A spray gun's trigger, pulled by two fingers or by a robot's wire.

- Datum: pivot axis; x forward, z up, in the trigger's own frame. Released, the trigger leans 7° forward; a pull is 13°.
- It straddles the gun's body, 19.6 mm wide at the pivot, on a 5 mm stud.
- A 7 mm pin across it at (1, -20.3) pushes the paint needle.
- The air valve's 4 mm tip bears on it from behind at (3, -39.5), in the middle of the width, with up to 20 N at 2 bar.
- Two printed pieces screw to its front with M3 at z = -46.5 and -64.5: a finger sleeve and the wire's lever. It may reach down to z = -80.
- Worst load: 150 N backward at z = -60 while the needle's pin is blocked.
- Wet paint and gun wash; 30 a year.

Two cheeks beside the body and a web in front of the valve make a channel, which one piece of sheet gives with two bends. It is 304, 1.5 mm thick, laser cut and bent. The pin holes are reamed through both cheeks after bending, so that they line up.

The cheeks stand 19.9 mm apart, 0.15 mm clear of the body on each side. The web begins at z = -38.5, just above where the valve bears, and ends at -72.5, below the lower screw.

With the needle blocked, each cheek bends most at the pin, so it is rounded out to 14 mm across the 7 mm hole. It is weakest just above the web, where 7.8 mm of width is left: 150 × 22.5 / 2 / 15.2 = 111 MPa, about half of what 304 bears before it yields.

Thin sheet holds no M3 thread worth having, so two 4.2 mm holes take clinch nuts for the printed pieces. The nuts are the hardened stainless type for stainless sheet up to 90 HRB; common ones are too soft to bite into 304.

CAD program (build123d, mm):

```python
"""Trigger."""

import math
from build123d import *

AHEAD = (1, 0, 0)
FAR = (0, 1, 0)
NEAR = (0, -1, 0)
UP = (0, 0, 1)


def tan(degrees):
    return math.tan(math.radians(degrees))


CLINCH_D = 4.2
PAD_HALF = 9.8
PIVOT_D = 5
TRIGGER_T, TRIGGER_BEND, TRIGGER_HALF = 1.5, 1.5, PAD_HALF + 0.15  # inside half width
WEB_FRONT, BLADE_REAR, WEB_TOP, BLADE_END = 4.5, -2, -38.5, -72.5
CROSS_PIN = (1, -20.3)
CROSS_PIN_D = 7
CHEEK_BOSS_R = 7
CHEEK_TOP_R = 4.7
CHEEK = [(-CHEEK_TOP_R, 0), (-2.6, -31.5, 3), (-6.3, -36, 3), (-6.3, -44, 4), (BLADE_REAR, -51, 5), (BLADE_REAR, BLADE_END, 1.5), (WEB_FRONT - TRIGGER_T - TRIGGER_BEND, BLADE_END), (WEB_FRONT - TRIGGER_T - TRIGGER_BEND, WEB_TOP + 1), (10.5, WEB_TOP + 1, 1), (CHEEK_TOP_R, 0)]  # the neck is widened to the rear, beside the top of the web; the front corner ends above the web
TRIGGER_OUT = TRIGGER_HALF + TRIGGER_T
BLADE_SCREWS = (-46.5, -64.5)  # for sleeve and lever


def segments(corners, closed=True):
    """An outline as lines and arcs: (start, end, radius), the radius positive for a left turn and 0 for a line."""
    points, count, marks = [Vector(c[0], c[1]) for c in corners], len(corners), []
    for k, corner in enumerate(corners):
        radius = corner[2] if len(corner) > 2 and (closed or 0 < k < count - 1) else 0
        if radius:
            before, after = (points[k] - points[k - 1]).normalized(), (points[(k + 1) % count] - points[k]).normalized()
            reach = radius * tan(before.get_angle(after) / 2)
            marks.append((points[k] - before * reach, points[k] + after * reach, math.copysign(radius, before.cross(after).Z)))
        else:
            marks.append((points[k], points[k], 0))
    out = []
    for k, (start, end, radius) in enumerate(marks):
        out += [(start, end, radius)] + ([(end, marks[(k + 1) % count][0], 0)] if closed or k < count - 1 else [])
    return [((a.X, a.Y), (b.X, b.Y), radius) for a, b, radius in out if (b - a).length > 1e-6]


def sketch(corners, plane=Plane.XY):
    """The face inside an outline."""
    edges = []
    for start, end, radius in segments(corners):
        a, b = Vector(start), Vector(end)
        if radius:
            rise = abs(radius) - math.sqrt(radius**2 - (b - a).length ** 2 / 4)
            edges.append(Edge.make_three_point_arc(a, (a + b) / 2 + (b - a).normalized().cross(Vector(UP)) * math.copysign(rise, radius), b))
        else:
            edges.append(Edge.make_line(a, b))
    face = Face(Wire(edges))
    return plane * (face if face.normal_at().Z > 0 else -face)


def side(y):
    """The plane of the side view at y; its normal points to -y."""
    return Plane.XZ.offset(-y)


def rod(at, way, d, length, mode=Mode.ADD):
    with Locations(Plane(at, z_dir=way)):
        Cylinder(d / 2, length, align=(Align.CENTER, Align.CENTER, Align.MIN), mode=mode)


def hole(at, way, d, depth):
    rod(at, way, d, depth, Mode.SUBTRACT)


def trigger_cheek():
    with BuildSketch(mode=Mode.PRIVATE) as s:
        add(sketch(CHEEK))
        Circle(CHEEK_TOP_R)
        with Locations(CROSS_PIN):
            Circle(CHEEK_BOSS_R)
    return s.sketch.face()


with BuildPart() as p:
    outer, inner = TRIGGER_T + TRIGGER_BEND, TRIGGER_BEND
    channel = [(WEB_FRONT - outer, -TRIGGER_OUT), (WEB_FRONT, -TRIGGER_OUT, outer), (WEB_FRONT, TRIGGER_OUT, outer), (WEB_FRONT - outer, TRIGGER_OUT), (WEB_FRONT - outer, TRIGGER_HALF), (WEB_FRONT - TRIGGER_T, TRIGGER_HALF, inner), (WEB_FRONT - TRIGGER_T, -TRIGGER_HALF, inner), (WEB_FRONT - outer, -TRIGGER_HALF)]
    extrude(sketch(channel, Plane.XY.offset(BLADE_END)), WEB_TOP - BLADE_END)
    for y in (-TRIGGER_HALF, TRIGGER_OUT):
        extrude(side(y) * trigger_cheek(), TRIGGER_T, dir=NEAR)
    hole((0, -20, 0), FAR, PIVOT_D, 40)
    hole((CROSS_PIN[0], -20, CROSS_PIN[1]), FAR, CROSS_PIN_D, 40)
    for z in BLADE_SCREWS:
        hole((0, 0, z), AHEAD, CLINCH_D, 10)

result = p.part
```
